A finger rolls this wheel to set a compass. It is fixed to the middle of a spindle, and that middle is the datum. The spindle has a knurled steel seat, 3 mm in diameter and 1.3 mm long, with 0.15 mm chamfers, and M2 threads on both sides. The wheel has to pass over one thread and must never slip or shift on the seat.

Two nuts run on the threads. When the compass is shut, their Ø3.5 ends stand 0.9 mm either side of the middle and must be stopped there by the wheel. The legs beside it are 6 mm from front to back, and the finger reaches the wheel beyond them. The case is 15 mm deep. Make it pleasant to turn, resistant to damp hands, and suitable for 50,000 a year.

The stops fix the thickness at 1.8 mm. For the diameter I take 12.5 mm, which stands 3.25 mm beyond the legs at front and back and still clears the 15 mm case. The rim has 78 straight knurl grooves at 0.5 mm pitch and 0.2 mm chamfers.

The wheel is turned from C260 brass, a lead-free grade that takes staking, and nickel plated. A 2.1 mm hole passes over the thread. A 2.9 mm bore, 1.55 mm deep, takes the 3 mm seat as a press fit, and the step between them sets the wheel's place along the spindle.

On the open side a ring punch leaves a groove 4.4 mm in outside diameter and 0.3 mm deep. It drives a lip of brass inward over the seat's chamfer, so the wheel is held in both directions.

The part in FreeCAD (millimetres):

```python
"""Thumbwheel."""

import FreeCAD as App
import Part
from FreeCAD import Vector

KNURL_DEPTH = 0.2  # straight knurls, DIN 82 RAA
WHEEL_D, WHEEL_T, WHEEL_EDGE, WHEEL_TEETH = 12.5, 1.8, 0.2, 78
STAKE_D, STAKE_W, STAKE_DEPTH = 4.4, 0.5, 0.3
SEAT_D, SEAT_L, SEAT_EDGE = 3, 1.3, 0.15  # knurled seat with a lead-in
WHEEL_BORE, WHEEL_HOLE = 2.9, 2.1  # the seat is pressed in up to the step between these


def knurl_grooves(d, teeth, z0, z1):
    root = d / 2 - KNURL_DEPTH
    depth = 1.1 * KNURL_DEPTH  # runs out past the rim
    profile = Part.makePolygon([
        Vector(root, 0, z0),
        Vector(root + depth, -depth, z0),
        Vector(root + depth, depth, z0),
        Vector(root, 0, z0),
    ])
    groove = Part.Face(profile).extrude(Vector(0, 0, z1 - z0))
    return [groove.rotated(Vector(0, 0, 0), Vector(0, 0, 1), i * 360 / teeth) for i in range(teeth)]


def wheel_blank():
    """The thumbwheel before it is staked."""
    bottom = Vector(0, 0, -WHEEL_T / 2)
    wheel = Part.makeCylinder(WHEEL_D / 2, WHEEL_T, bottom)
    rims = [e for e in wheel.Edges if isinstance(e.Curve, Part.Circle)]
    wheel = wheel.makeChamfer(WHEEL_EDGE, rims)
    wheel = wheel.cut(Part.makeCylinder(WHEEL_HOLE / 2, WHEEL_T, bottom))
    wheel = wheel.cut(Part.makeCylinder(WHEEL_BORE / 2, (WHEEL_T + SEAT_L) / 2, bottom))
    return wheel.cut(knurl_grooves(WHEEL_D, WHEEL_TEETH, -WHEEL_T / 2, WHEEL_T / 2))


def revolved(points):
    """Ring about the Z axis from the (radius, z) corners of its section."""
    corners = [Vector(r, 0, z) for r, z in points]
    section = Part.Face(Part.makePolygon(corners + corners[:1]))
    return section.revolve(Vector(0, 0, 0), Vector(0, 0, 1), 360)


face, ring, lip = -WHEEL_T / 2, STAKE_D / 2, SEAT_D / 2 - SEAT_EDGE

# mark of the ring punch, whose wedge drives the brass inward
punch_mark = revolved([(ring, face), (ring, face + STAKE_DEPTH), (ring - STAKE_W, face)])

# lip that it closes over the chamfer of the spindle's seat
seat_lip = revolved(
    [(lip, face), (SEAT_D / 2, face), (SEAT_D / 2, SEAT_EDGE - SEAT_L / 2), (lip, -SEAT_L / 2)]
)

result = wheel_blank().cut(punch_mark).fuse(seat_lip).removeSplitter()
Part.show(result)
```
